- Holds the hardened finger that stops a grinder's table at both ends of its stroke. Dogs on the table strike the finger from left and right.
- Datum: on a flat seat on the iron saddle, midway across it in x and 29 from its edge nearest the table; x along the table, y toward it, z up.
- Seat: x = -32 to 32, y = -37 to 29. The iron below is 29 thick.
- Table: its front face is at y = 31.
- Finger: 14 wide in x. Its foot reaches from y = -4 to 27, with its underside at z = 15. A 6 mm cross pin holds it at y = 8, z = 23. Above the block its nose reaches to y = 38, 7 into a slot in the table's front face, and keeps the table from tipping off its balls.
- Dogs: they pass over the block, with their undersides at z = 45.
- Blows: a spring in each dog pushes with up to 470 N along x, at z = 57. Harder blows follow if the table is thrown.
- The block must come off from above, so that the table can be lifted. 300 a year.

The blows come along x, high above the seat, so the block needs a wide foot and a deep grip on the finger. It is 60 wide, 54 deep and 39 high, which leaves 6 under the passing dogs.

A slot 14.1 wide, open at the top, holds the finger between two thick cheeks. They take the blows over 24 mm of height; the pin keeps the finger from lifting or sliding out. Its hole is a press fit through both cheeks.

At 470 N the tipping moment is 470 x 57 = 27 N m. Two M8 screws, 37 apart, hold that easily. Their heads are sunk 14 deep, clear of the dogs, and both are reached from above. With them out, the block first slides 8 away from the table, for which the seat has 10 free in front; that draws the finger's nose out of the table's slot, and the block lifts off. They stand toward the front, at y = -10, away from the pin.

The front face leans back by 5. C45 bar, milled, gives firm cheeks without hardening, since the dogs never touch the block itself.

CAD program (FreeCAD, mm):

```python
"""Stop block."""

import FreeCAD as App
import Part
from FreeCAD import Vector

DOWN = Vector(0, 0, -1)
LEFT = Vector(-1, 0, 0)
SIDES = (-1, 1)
CLEAR = {3: 3.4, 4: 4.5, 5: 5.5, 6: 6.6, 8: 9, 10: 11, 12: 13.5}
COUNTERBORE = {4: 8, 5: 10, 6: 11, 8: 15, 12: 20}
PIN_PRESS = 0.015
STOP_HOLES = [(s * 18.5, -10) for s in SIDES]
STOP_GRIP = 25
STOP_HALF, STOP_DEEP, STOP_H = 30, 27, 39
FINGER_HALF = 7


def block(x0, x1, y0, y1, z0, z1):
    return Part.makeBox(x1 - x0, y1 - y0, z1 - z0, Vector(x0, y0, z0))


def holes(places, way, d, depth):
    return [Part.makeCylinder(d / 2, depth, Vector(*at), way) for at in places]


def counterbored(places, way, d, depth, sink):
    return holes(places, way, CLEAR[d], depth) + holes(places, way, COUNTERBORE[d], sink)


STOP_SIDE = [(-STOP_DEEP, 0), (STOP_DEEP, 0), (STOP_DEEP, STOP_H), (5 - STOP_DEEP, STOP_H)]
FORK_HALF, FORK_FLOOR, STOP_PIN_Y, STOP_PIN_Z, STOP_PIN_D = FINGER_HALF + 0.05, 15, 8, 23, 6

points = [Vector(-STOP_HALF, y, z) for y, z in STOP_SIDE]
side = Part.Face(Part.makePolygon(points + points[:1]))
stop = side.extrude(Vector(2 * STOP_HALF, 0, 0))

# Round the top edge of the sloping face
corner = Vector(0, 5 - STOP_DEEP, STOP_H)
stop = stop.makeFillet(3, [e for e in stop.Edges if (e.CenterOfMass - corner).Length < 1e-6])

cuts = [block(-FORK_HALF, FORK_HALF, -STOP_DEEP, STOP_DEEP, FORK_FLOOR, STOP_H)]
cuts += holes([(STOP_HALF, STOP_PIN_Y, STOP_PIN_Z)], LEFT, STOP_PIN_D - PIN_PRESS, 2 * STOP_HALF)
cuts += counterbored([(x, y, STOP_H) for x, y in STOP_HOLES], DOWN, 8, STOP_H, STOP_H - STOP_GRIP)
for tool in cuts:
    stop = stop.cut(tool)

result = stop.removeSplitter()
Part.show(result)
```
